To keep an aluminium piston off the wall of its steel cylinder, a guide ring runs between them. The bore is 25 mm and left as the tube was cold-drawn; the piston is 24.3 mm across, with a groove 4.15 mm wide and 21.75 mm at the root. The ring has to go over the piston by hand and stay in the groove. It slides 75.4 mm at up to 800 mm/s, greased once for life, from -20 to 70 °C, and carries only the small side forces that are left when the user guides the load. It doesn't seal. We fit 20,000 of them a year.

Acetal slides well on steel with little grease and is stiff enough to guide, so I injection mould the ring in it. At 1.5 mm thick it measures 24.75 mm over the groove's root: 0.25 mm of play in the bore, and about 0.2 mm proud of the piston. It is 4 mm wide, 0.15 mm less than the groove.

A 1.5 mm gap lets it spring open over the piston. The gap also takes up heat: from 20 to 70 °C the ring grows by about 78 x 0.00011 x 50 = 0.4 mm along its length.

The gate sits on a flat across the gap, 0.7 mm deep, so whatever stub is left can't scratch the bore. The ends barely bend when the ring is opened, so thinning them there does no harm. The outer edges are chamfered by 0.3 mm.

The model, in build123d:

```python
"""Wear ring."""

from build123d import *

BORE = 25
SMALL_LEAD = 0.3
WEAR_ROOT_D = 21.75
WEAR_W, WEAR_T, WEAR_GAP = 4, 1.5, 1.5
WEAR_FLAT = 0.7  # across the gap: sinks the gate's vestige below the running face
WEAR_D = WEAR_ROOT_D + 2 * WEAR_T
WEAR_GATE_X = WEAR_D / 2 - WEAR_FLAT


def half_section(*corners):
    """A half section to revolve about Z, from its corners (diameter, z)."""
    with BuildSketch(Plane.XZ) as section:
        with BuildLine():
            Polyline([(d / 2, z) for d, z in corners], close=True)
        make_face()
    return section.sketch


def band(inner_d, outer_d, z, width):
    """The half section of a ring or groove that starts at z."""
    return half_section((inner_d, z), (outer_d, z), (outer_d, z + width), (inner_d, z + width))


def rims(builder, d, *heights):
    """The circular edges about Z of that diameter at those heights."""
    circles = builder.edges().filter_by(GeomType.CIRCLE)
    return [e for e in circles if abs(2 * e.radius - d) < 1e-3 and any((e.arc_center - Vector(0, 0, z)).length < 1e-3 for z in heights)]


with BuildPart() as ring:
    revolve(band(WEAR_ROOT_D, WEAR_D, -WEAR_W / 2, WEAR_W), Axis.Z)
    chamfer(rims(ring, WEAR_D, -WEAR_W / 2, WEAR_W / 2), SMALL_LEAD)
    Box(BORE, WEAR_GAP, WEAR_W, align=(Align.MIN, Align.CENTER, Align.CENTER), mode=Mode.SUBTRACT)
    # Flat for the gate, at the ends, which don't bend when the ring is opened
    with Locations((WEAR_GATE_X, 0, 0)):
        Box(WEAR_FLAT, WEAR_D, WEAR_W, align=(Align.MIN, Align.CENTER, Align.CENTER), mode=Mode.SUBTRACT)

result = ring.part
```
